A toy car looks for walls with an infrared emitter and a receiver, side by side behind its headlight band. Stray light inside the nose would blind the receiver. Design the part that prevents this.

- Both eyes are 3 mm across and look forward. They sit 13.3 mm left and right of the centre line, 11.6 mm above their circuit board, on thin bent wires.
- Each has a flange 3.8 mm across; its front face is the datum. The eye stands about 4 mm ahead of it.
- The band's curved, sloping inner face lies about 5 mm ahead of the datum on each eye's axis. It must not be touched.
- White headlight LEDs stand outside the eyes, their bases starting 16.3 mm from the centre line.
- A connector between the eyes rises 2.9 mm above the board.
- The eyes must keep their aim when the car is dropped.
- 30,000 a year.

Light can reach the receiver from the emitter, from the headlights and by reflection in the band. A black tube round each eye, from its flange almost to the band, shuts out nearly all from ahead and from the sides but its own window; what light runs along inside the band itself, or gets in by the gap behind it, has to be tested. Behind the tubes the eyes' flanges and backs would stay bare, and light could pass from one eye to the other there. So both get a coat of opaque black epoxy once the hood is on. It is 0.1 mm thick, which leaves about 0.5 mm to the canopy's carrier beside them, and is blackened with carbon, like the hood's ABS, since many black dyes let infrared through. The front ends follow the band's curve with a gap of 0.5 mm. The wires and the board's screws have 0.1 mm of play each in their holes, and hood, chassis and shell vary by 0.1 mm each, 0.5 mm in all, so with a gap of 0.2 mm a tube could touch the band.

The tubes are 5.2 mm outside, so they pass the headlights. Their bore of 3.1 mm leaves a thin glue gap round the eye, with a small lead-in at the back.

Bent wires alone would let the eyes droop. So each tube has a leg, 3 mm wide and 1.2 mm thick, that stands on the board and sets the height. A bridge 2.2 mm high joins the legs, well above the connector, and keeps both eyes parallel and 26.6 mm apart. Legs that only stood on the board could lift off it. Stopped within 1 mm after a fall of 1 m, the hood and eyes, about 0.7 g, pull with some 7 N, and their 0.5 mm wires bend for good at about 3 to 6 N, so the eyes would tip back. So a bead of epoxy, 1 mm wide and high, round each leg's foot fixes it to the board. The pull acts some 10 mm above the board, and the legs stand 2.8 mm ahead of the wires, so it lifts each foot with at most 7 x 10 / 2.8 / 2 = 12.5 N. The bead grips 8.4 mm² of each leg, which makes 1.5 N/mm²; epoxy on ABS bears about 4.

That makes one piece of two tubes, two legs and a bridge, injection moulded in black ABS. The mould opens along the tubes, so it needs no slide.

The model, in CadQuery, leaves out the epoxy over the eyes' flanges and backs and round the legs' feet:

```python
"""Infrared hood. Two black tubes that reach from the infrared eyes to the band, so that each sees only its own window.
Drawn in its place in the car, whose nose points to -y: the flanges' front faces lie at y = -39.6, the board's top at z = 17.4."""

import math
import cadquery as cq

SIDES = (1, -1)
RIBS = [(-20, 0), (-20, 15), (-20, 30), (-20, 42), (-20, 52), (-20, 63), (-20, 75), (-19, 86), (-13, 90), (-4, 90), (5, 90), (14, 90), (19, 96),
        (20, 108), (20, 122), (20, 138), (20, 158), (20, 180)]
SKIN = [
    [(34, 0), (33.5, 11), (32, 20), (29.5, 28.5), (26.5, 35), (20.5, 37.5), (13, 40.5)],
    [(35, 0), (34.5, 11), (33.5, 20), (30, 28), (27, 35), (21, 38), (13, 40.5)],
    [(38, 0), (37.5, 11), (36.5, 19.5), (32, 27.5), (28, 35), (21.5, 38.5), (13, 41)],
    [(41.5, 0), (40.5, 10.5), (40, 19.5), (35.5, 27), (29.5, 34.5), (22, 39), (13, 41.5)],
    [(42, 0), (41.5, 10), (41, 20), (38, 27.5), (31, 34), (22.5, 39.5), (13, 42)],
    [(39, 0), (38.5, 10), (38, 20), (37.5, 28.5), (31.5, 34), (23, 39.5), (13.5, 43)],
    [(35.5, 0), (35, 10), (34.5, 19.5), (34, 28.5), (31, 35), (23.5, 40), (14.5, 44.5)],
    [(33, 0), (32.5, 10), (32, 19), (31.5, 28), (29.5, 36), (24, 40), (15.5, 44)],
    [(31.5, 0), (31, 10), (30.5, 18.5), (30, 27.5), (28.5, 36), (24.5, 38), (15.5, 41)],
    [(32, 0), (31.5, 10), (31, 18), (30.5, 27), (29, 35), (24.5, 36), (15.5, 37.5)],
    [(33, 0), (32.5, 9.5), (31.5, 17.5), (31, 26.5), (29.5, 34), (24.5, 35), (15.5, 36)],
    [(33.5, 0), (32.5, 9.5), (31.5, 17.5), (31, 26), (29.5, 33.5), (25, 34.5), (16, 36)],
    [(34, 0), (33, 10), (32.5, 18), (32, 26), (30.5, 33.5), (26, 35), (16.5, 36.5)],
    [(36.5, 0), (36, 11), (35.5, 19.5), (34, 26.5), (32, 34.5), (27.5, 35.5), (16.5, 36.5)],
    [(40.5, 0), (40, 12), (39.5, 20.5), (36, 27), (32, 35), (29, 35.5), (16.5, 36)],
    [(40.5, 0), (40, 11.5), (39.5, 20), (35, 26), (30.5, 33), (28.5, 34), (16.5, 35)],
    [(37, 0), (36.5, 10.5), (35.5, 18.5), (33, 25), (30, 31.5), (27, 32.5), (16.5, 34)],
    [(35, 0), (34.5, 10), (33.5, 18), (32, 25), (30.5, 30.5), (26.5, 31.5), (16.5, 33.5)],
]
SKIN_TOP = (5, 46)  # where the ribs end, inside the canopy's opening
WALL = 1.6
PANEL_STEP = 0.5  # bonnet, doors and deck lie this far under the wings
SCOOP_DEPTH = 2.4
SCOOP_FRONT, SCOOP_REAR = (-15, 4), (19, 12)  # y over which the door's scoop deepens
SCOOP_SILL_SLOPE = -0.15
SCOOP_INSIDE = ((3, 16), (41, 27))
DECK_INSIDE = ((34, 40), (19, 12))  # y and x over which the inside follows the sunk deck, through which the shell is filled
BAND_FLANGE_T = 1
SWITCH_Z = 19.6
GLUE_GAP = 0.2
RIB_T = 1.2
SLIDE_SWITCH_MID = 2.2  # height of the body's middle above the board
BOARD_T = 1
NOSE_Z = SWITCH_Z - SLIDE_SWITCH_MID - BOARD_T
IR_AT = (13.3, -37.4)
IR_Z = 29
EYE_D, EYE_FLANGE = 3, 2.2  # the flange's face lies so far ahead of where the eye's wires enter the board
HOOD_D, HOOD_GAP, HOOD_BRIDGE_Z = 5.2, 0.5, (22.4, 24.6)  # the gap takes up all play and tolerance between hood and band


def both(points):
    """Points of the left side, with their twins on the right."""
    return [(side * p[0], *p[1:]) for p in points for side in SIDES]


def spline(points, steps, closed=False):
    """Points at even steps along the cubic B-spline of a control polygon."""
    spans = len(points) if closed else len(points) - 3
    points = [points[-1], *points, *points[:2]] if closed else points
    knots = list(range(-3, spans + 4)) if closed else [0] * 3 + list(range(spans + 1)) + [spans] * 3
    curve = []
    for step in range(spans * steps + (not closed)):
        t, k = step / steps, min(step // steps, spans - 1)
        d = points[k:k + 4]
        for r in (1, 2, 3):
            d = [d[i] + (d[i + 1] - d[i]) * ((t - knots[k + i + r]) / (knots[k + i + 4] - knots[k + i + r])) for i in range(4 - r)]
        curve.append(d[0])
    return curve


def surface(net, across, up, depth, closed=False):
    """Rows of points that lie depth(point) under the smooth surface of a control net."""
    rows = [spline(list(row), across, closed) for row in zip(*(spline(rib, up) for rib in net))]
    near = lambda k, count, ring=False: ((k - 1) % count, (k + 1) % count) if ring else (max(k - 1, 0), min(k + 1, count - 1))
    sunk = []
    for i, row in enumerate(rows):
        below, above = near(i, len(rows))
        sunk.append([])
        for j, point in enumerate(row):
            before, after = near(j, len(row), closed)
            sunk[i].append(point - (row[after] - row[before]).cross(rows[above][j] - rows[below][j]).normalized() * depth(point))
    return sunk


def hull(ribs, depth, up):
    """The solid whose two mirrored sides run through all ribs, flat above and below."""
    half = [[cq.Vector(r * math.sin(math.radians(a)), y - r * math.cos(math.radians(a)), z) for r, z in rib] for (y, a), rib in zip(RIBS, ribs)]
    rings = surface(half + [[cq.Vector(-p.x, p.y, p.z) for p in rib] for rib in half[-2:0:-1]], 3, up, depth, closed=True)
    for k, level in ((0, min), (-1, max)):
        z = level(p.z for p in rings[k])
        rings[k] = [cq.Vector(p.x, p.y, z) for p in rings[k]]
    left = cq.Face.makeSplineApprox([ring[:len(ring) // 2 + 1] for ring in rings], tol=0.02, minDeg=3)
    ends = [cq.Face.makeFromWires(cq.Wire.assembleEdges([edge, edge.mirror("YZ")])) for edge in left.Edges() if edge.Center().x > 1]
    return cq.Solid.makeSolid(cq.Shell.makeShell([left, left.mirror("YZ"), *ends]))


def ramp(value, start, end):
    t = min(max((value - start) / (end - start), 0), 1)
    return t * t * (3 - 2 * t)


def scoop(p, sill, shoulder):
    """How deep the door is hollowed at a point of the skin."""
    return SCOOP_DEPTH * ramp(p.y, *SCOOP_FRONT) * ramp(p.y, *SCOOP_REAR) * ramp(p.z - SCOOP_SILL_SLOPE * p.y, *sill) * ramp(p.z, *shoulder)


def room(depth=WALL):
    """The inside of the upper body."""
    deck = lambda p: PANEL_STEP * ramp(p.y, *DECK_INSIDE[0]) * ramp(abs(p.x), *DECK_INSIDE[1])
    return hull([rib + [SKIN_TOP] for rib in SKIN], lambda p: depth + scoop(p, *SCOOP_INSIDE) + deck(p), 5)


back = IR_AT[1] - EYE_FLANGE
plane = cq.Workplane("XZ", origin=(0, back, 0))
foot, eyes = NOSE_Z + BOARD_T, both([(IR_AT[0], IR_Z)])
bore = (EYE_D + GLUE_GAP / 2) / 2

tubes = (
    plane.pushPoints(eyes).circle(HOOD_D / 2).extrude(8, taper=0.6)
    .intersect(cq.Workplane(obj=room(WALL + BAND_FLANGE_T + HOOD_GAP)))
)
legs = plane.pushPoints(both([(IR_AT[0], (foot + IR_Z) / 2)])).rect(EYE_D, IR_Z - foot).extrude(RIB_T)
bridge = plane.center(0, sum(HOOD_BRIDGE_Z) / 2).rect(2 * IR_AT[0], HOOD_BRIDGE_Z[1] - HOOD_BRIDGE_Z[0]).extrude(RIB_T)
hood = (
    tubes.union(legs).union(bridge)
    .cut(plane.pushPoints(eyes).circle(bore).extrude(8))
    .cut(plane.pushPoints(eyes).circle(bore + 0.3).extrude(0.3, taper=45))
)

result = hood
```
